- Carries torque from a strain wave reducer's cup to a robot's upper arm, and is the arm's shaft in its bearings.
- Axial datum: the outer face of the cup's boss, positive toward the arm.
- Cup: bore 20, boss 40, round which the thin floor stands back 0.4 from the boss's face; eight 6.6 holes and two 3 mm pin holes on a 30 mm circle.
- Crossed roller bearing 40 x 65 x 10 from 3.7 to 13.7, with a 0.5 shim before it and a clamp ring after it up to 19.2.
- Arm plate from 19.2 to 31.2, bore 20, with M6 threads and two 3 mm pin holes in line with the cup's holes.
- Far bearing 20 x 32 x 7, from 33.2 to 40.2.
- The input shaft's bearing, 8 x 16 x 5, sits inside the cup's bore from 0 to -5.
- Housing bore round it: 57.
- Torque 60 N m rated, 157 peak; the arm weighs about 80 N.
- 2 a year.

All the rings share one axis, so the hub is a single turned piece. A 20 mm spigot centres the cup and holds the small bearing inside a 2 mm wall. A 47 mm flange backs the shim. Then come the 40 mm seat and a 20 mm journal, which centres the arm plate and runs on to the far bearing.

The 40 mm seat ends 0.03 short of shim and ring together, so the clamp presses on the bearing ring first.

Eight through holes let M6 screws squeeze cup, hub and plate together. At the peak each needs 157/(8 x 0.15 x 0.015) = 8.7 kN. Two pins key the hub to the plate, and one of them enters the cup too.

The holes leave 1.7 mm of wall under the bearing seat. Stainless 303 is 2.8 times as stiff as aluminium there, and turns cleanly. A 12 mm bore runs through the journal.

The part in FreeCAD (millimetres):

```python
"""J2 hub. The outer face of the cup's boss lies on z = -4.8, and the arm toward -z."""

import math
import FreeCAD as App
import Part
from FreeCAD import Vector

LEAD_IN = 0.5
PLAY = 0.02
GRIP = 0.02
NIP = 0.01
CLEAR = {2: 2.4, 2.5: 2.9, 3: 3.4, 4: 4.5, 5: 5.5, 6: 6.6, 8: 9}  # ISO 273
BEARINGS = {"608": (8, 22, 7), "688": (8, 16, 5), "6800": (10, 19, 5), "6803": (17, 26, 5), "6804": (20, 32, 7), "6900": (10, 22, 6)}  # sealed on both sides
PIN = 3
ROLLER_SHIM = (47, 40.1, 0.5)
RING_NIP = 0.03
CUP = dict(od=85, width=10, pcd=75, pd=63.5, low=-21.8, boss=40, boss_t=5.3, bore=20, bpcd=30, hub=25, high=15.2, shaft=11, key=4)  # cup set 25
ROLLER = (40, 65, 10)  # crossed roller bearing of J2
IDLE_OUT = 46
J2_SEAT = 17
J2_ROLLER_Z = -18.5


def polar(r, angle):
    return r * math.cos(math.radians(angle)), r * math.sin(math.radians(angle))


def ring(pcd, count, start=0):
    return [polar(pcd / 2, start + 360 * k / count) for k in range(count)]


def holes(d, z0, z1, points):
    return [Part.makeCylinder(d / 2, abs(z1 - z0), Vector(x, y, min(z0, z1))) for x, y in points]


def turned(*corners):
    """Revolves an outline of (diameter, z), or (diameter, z, chamfer), about z."""
    points = [Vector(c[0] / 2, 0, c[1]) for c in corners]
    path = []
    for k, (corner, p) in enumerate(zip(corners, points)):
        if len(corner) > 2:
            for q in (points[k - 1], points[(k + 1) % len(points)]):
                path.append(p + (q - p).normalize() * corner[2])
        else:
            path.append(p)
    face = Part.Face(Part.makePolygon(path + [path[0]]))
    return face.revolve(Vector(0, 0, 0), Vector(0, 0, 1), 360)


HUB_BOLTS = ring(CUP["bpcd"], 8)
HUB_PIN_ANGLE = 22.5
HUB_DOWELS = ring(CUP["bpcd"], 2, HUB_PIN_ANGLE)
CUP_FLOOR = J2_SEAT + CUP["low"]

bore, shoulder = ROLLER[0] + NIP, J2_ROLLER_Z + ROLLER[2] + ROLLER_SHIM[2]
top, end, journal = CUP_FLOOR + 5, -IDLE_OUT + 1, BEARINGS["6804"][0] - PLAY / 2
hub = turned((12, end), (journal, end, LEAD_IN), (journal, J2_ROLLER_Z + RING_NIP), (bore, J2_ROLLER_Z + RING_NIP, LEAD_IN), (bore, shoulder), (47, shoulder), (47, CUP_FLOOR, LEAD_IN),
             (CUP["bore"] - PLAY / 2, CUP_FLOOR), (CUP["bore"] - PLAY / 2, top, 0.3), (BEARINGS["688"][1] - NIP, top, 0.3), (BEARINGS["688"][1] - NIP, CUP_FLOOR), (12, CUP_FLOOR))
hub = hub.cut(holes(CLEAR[6], CUP_FLOOR, J2_ROLLER_Z, HUB_BOLTS))
hub = hub.cut(holes(PIN - GRIP, CUP_FLOOR, J2_ROLLER_Z, HUB_DOWELS))

result = hub
Part.show(result)
```
